When a toy drone's battery is latched, only its last 1.9 mm stands out of the body, and that is all a child has to pull it by. The part wanted is this end of the pack: it closes a sleeve of 22.6 x 9.5 mm (4 mm corners, 1.0 mm wall) for good, and a square hook, 10 mm wide and reaching 1.1 mm up past the pack's lower face, holds it against 5.6 N from the contacts, whichever way up it is. Inside, an 18 x 6.5 mm cell ends level with the sleeve's end, varies a little in length, and is cushioned by a foam pad of 16 x 5 x 1.5 mm that wants squeezing by a third. Volume is 300,000 a year.

Pulling comes first. The outer 1.1 mm of the cap has the pack's full width; behind it the cap is 0.7 mm narrower at each round end. That makes two grooves for fingernails, just outside the body.

The hook needs a flat face to hold on. I round the outer edge by only 0.4 mm, which leaves about 0.7 mm of the hook's height bearing over its 10 mm width. At 5.6 N that is under 1 MPa. The cap is symmetrical, so both ways up are the same.

A recess of 18.6 x 7.2 mm, 1.0 mm deep, faces the cell. The 1.5 mm pad is squeezed to 1.0 mm in it, and a longer cell can enter it. Two lugs, 0.9 mm long, stand outside the cell's width and locate the cap in the sleeve. ABS welds to a sleeve of the same plastic, and the whole shape draws in one line without slides. But if the rim were as flat as the sleeve's end that it meets, ultrasound would melt it only in patches. So each long side of the rim has a pointed ridge that melts first: 13 mm long, 0.5 mm wide at its base and 0.25 mm high, 4.2 mm from the cap's middle line. It draws the same way as the rest.

The part in FreeCAD (millimetres):

```python
"""Pack tail cap. Outer face on z = 0. Behind it, a groove at each round end takes a fingernail."""

import FreeCAD as App
import Part
from FreeCAD import Vector

PACK_W = 22.6
PACK_T = 9.5
PACK_R = 4
PACK_TAIL = 2.1
PACK_FACE = 1.1
PACK_SPIGOT = 0.9
PACK_WALL = 1.0
PACK_SEAM = 0.15
NAIL_GROOVE = 0.7
RIDGE_L = 13
RIDGE_W = 0.5
RIDGE_H = 0.25
RIDGE_Y = 4.2  # over the sleeve's wall
CELL_W = 18
CELL_T = 6.5
CELL_R = 1.5


def rounded_box(width, depth, radius, z, height):
    box = Part.makeBox(width, depth, height, Vector(-width / 2, -depth / 2, z))
    corners = [e for e in box.Edges if e.BoundBox.ZLength > height / 2]
    return box.makeFillet(radius, corners)


def edges_at(shape, z):
    return [e for e in shape.Edges if abs(e.CenterOfMass.z - z) < 1e-4]


def pack_section(z, height, inset=0.0):
    return rounded_box(PACK_W - 2 * inset, PACK_T - 2 * inset, PACK_R - inset, z, height)


face = pack_section(0, PACK_FACE)
face = face.makeFillet(0.4, edges_at(face, 0))

tail = rounded_box(PACK_W - 2 * NAIL_GROOVE, PACK_T, PACK_R, PACK_FACE, PACK_TAIL - PACK_FACE)
tail = tail.makeChamfer(PACK_SEAM, edges_at(tail, PACK_TAIL))

# two lugs locate it in the sleeve, beside the cell
lugs = pack_section(PACK_TAIL, PACK_SPIGOT, PACK_WALL + 0.04)
lugs = lugs.cut(
    Part.makeBox(
        CELL_W + 0.6, PACK_T, PACK_SPIGOT, Vector(-(CELL_W + 0.6) / 2, -PACK_T / 2, PACK_TAIL)
    )
)
cap = face.fuse(tail).removeSplitter().fuse(lugs)

# room for the pad and for a long cell
room = rounded_box(CELL_W + 0.6, CELL_T + 0.7, CELL_R + 0.7, PACK_FACE, PACK_TAIL - PACK_FACE)
cap = cap.cut(room)

# two pointed ridges melt first and start the weld
for y in (-RIDGE_Y, RIDGE_Y):
    profile = Part.makePolygon(
        [
            Vector(-RIDGE_L / 2, y - RIDGE_W / 2, PACK_TAIL),
            Vector(-RIDGE_L / 2, y + RIDGE_W / 2, PACK_TAIL),
            Vector(-RIDGE_L / 2, y, PACK_TAIL + RIDGE_H),
            Vector(-RIDGE_L / 2, y - RIDGE_W / 2, PACK_TAIL),
        ]
    )
    cap = cap.fuse(Part.Face(profile).extrude(Vector(RIDGE_L, 0, 0)))

result = cap.removeSplitter()
Part.show(result)
```
